Tyre for a light indoor robot that steers by skidding its wheels sideways.

- Datum: wheel centre, z along the axis.
- Rim: seat 49 mm across, between two lips 53.4 mm across and 1.4 mm thick. The lips' outer faces are at z = ±13.
- The axle is 32.5 mm above the floor.
- The chassis wall is at z = -15.5.
- Load: 6 N a wheel while driving, 23 N standing. Speed: up to 375 rpm.
- It must grip smooth floors, stay on the rim while scrubbing, and go on by hand without glue.
- Needed: 24,000 a year.

Natural rubber grips smooth floors and stretches far enough to go on by hand. The tyre is 65 mm across and 26 mm wide. It is hollow, with a 3 mm tread and 4.6 mm sides, which saves rubber and lets the tread give a little. How far it flattens under 23 N is to be tested.

The beads are moulded 47.9 mm across for the 49 mm seat, so a stretch of about 2 % holds them. Rebates in the sides take the rim's lips, which stop the tyre creeping sideways in a turn.

The tread is slightly crowned, by 0.8 mm. Two rows of 20 scales are outlined by grooves up to 0.7 mm deep, which leave at least 2.3 mm of rubber. There are 30 dimples on each shoulder.

It is compression moulded between two tread halves that part round the middle, over a core. The core is 59 mm across, so the beads stretch by 23 % as the tyre is pulled off, which this rubber takes.

The model, in CadQuery:

```python
"""Tyre."""

import cadquery as cq

WHEEL_D = 65
WHEEL_W = 26
LOOSE_PLAY = 0.2  # the tyre round the rim's lips
LIP_R = 26.7
LIP_T = 1.4
SEAT_R = 24.5  # under the tyre's beads
TREAD_WALL, TYRE_SIDE = 3, 4.6  # it is hollow
TYRE_GRIP = 0.55  # a side: the beads are stretched 2 % on their hidden seat; drawn as moulded
CROWN_DROP, SHOULDER_R = 0.8, 2.2
SCALES, SCALE_ROW, SCALE_L, SCALE_W, SCALE_R = 20, 4.9, 9, 5, 1.5
GROOVE_W, GROOVE_DEPTH = 0.8, 0.7
CENTRE_GROOVE_R = 0.4  # the fine line round the middle of the tread
DIMPLES, DIMPLE_W, DIMPLE_L, DIMPLE_Z, DIMPLE_DEPTH = 30, 1.2, 1.8, 10.4, 1.1  # on each shoulder; the depth is from the crown


def tyre_section(depth, bore):
    """The crowned outline: the outside at depth 0, the inside at depth 1; x is the radius."""
    r, edge = WHEEL_D / 2 - depth * TREAD_WALL, WHEEL_W / 2 - depth * TYRE_SIDE
    return (
        cq.Sketch()
        .segment((r - CROWN_DROP, edge), (bore, edge))
        .segment((bore, -edge))
        .segment((r - CROWN_DROP, -edge))
        .arc((r - CROWN_DROP, -edge), (r, 0), (r - CROWN_DROP, edge))
        .assemble()
        .vertices(">X")
        .fillet(SHOULDER_R)
        .reset()
    )


def scale(grown):
    """A rounded kite with its long point toward +y, through the tread of the upper row."""
    half_l, half_w = SCALE_L / 2 - SCALE_R, SCALE_W / 2 - SCALE_R
    return (
        cq.Workplane("YZ", origin=(WHEEL_D / 2 - GROOVE_DEPTH, 0, SCALE_ROW))
        .polyline([(-half_l, 0), (-half_l / 2, -half_w), (half_l, 0), (-half_l / 2, half_w)])
        .close()
        .offset2D(SCALE_R + grown)
        .extrude(2 * GROOVE_DEPTH)
    )


edge, bead_r = WHEEL_W / 2, SEAT_R - TYRE_GRIP

# round one scale of each row
groove = scale(GROOVE_W).cut(scale(0)).mirror("XY", union=True)

# one on each shoulder
dimple = (
    cq.Workplane("YZ")
    .workplane(offset=WHEEL_D / 2 - DIMPLE_DEPTH)
    .pushPoints([(0, DIMPLE_Z), (0, -DIMPLE_Z)])
    .slot2D(DIMPLE_L, DIMPLE_W, 90)
    .extrude(2 * DIMPLE_DEPTH)
)

outside = (
    tyre_section(0, bead_r)
    .push([(0, edge), (0, -edge)])  # rebates for the rim's lips
    .rect(2 * LIP_R + LOOSE_PLAY, 2 * LIP_T, mode="s")
    .reset()
    .push([(WHEEL_D / 2, 0)])
    .circle(CENTRE_GROOVE_R, mode="s")
    .reset()
)
inside = tyre_section(1, bead_r - 1)

tyre = (
    cq.Workplane("XZ")
    .placeSketch(outside)
    .revolve(360, (0, 0, 0), (0, 1, 0))
    .cut(cq.Workplane("XZ").placeSketch(inside).revolve(360, (0, 0, 0), (0, 1, 0)))
)
tyre = tyre.cut(
    cq.Workplane("XY").polarArray(0, 0, 360, SCALES).eachpoint(groove.val())
)
tyre = tyre.cut(
    cq.Workplane("XY").polarArray(0, 90 / DIMPLES, 360, DIMPLES).eachpoint(dimple.val())
)

result = tyre
```
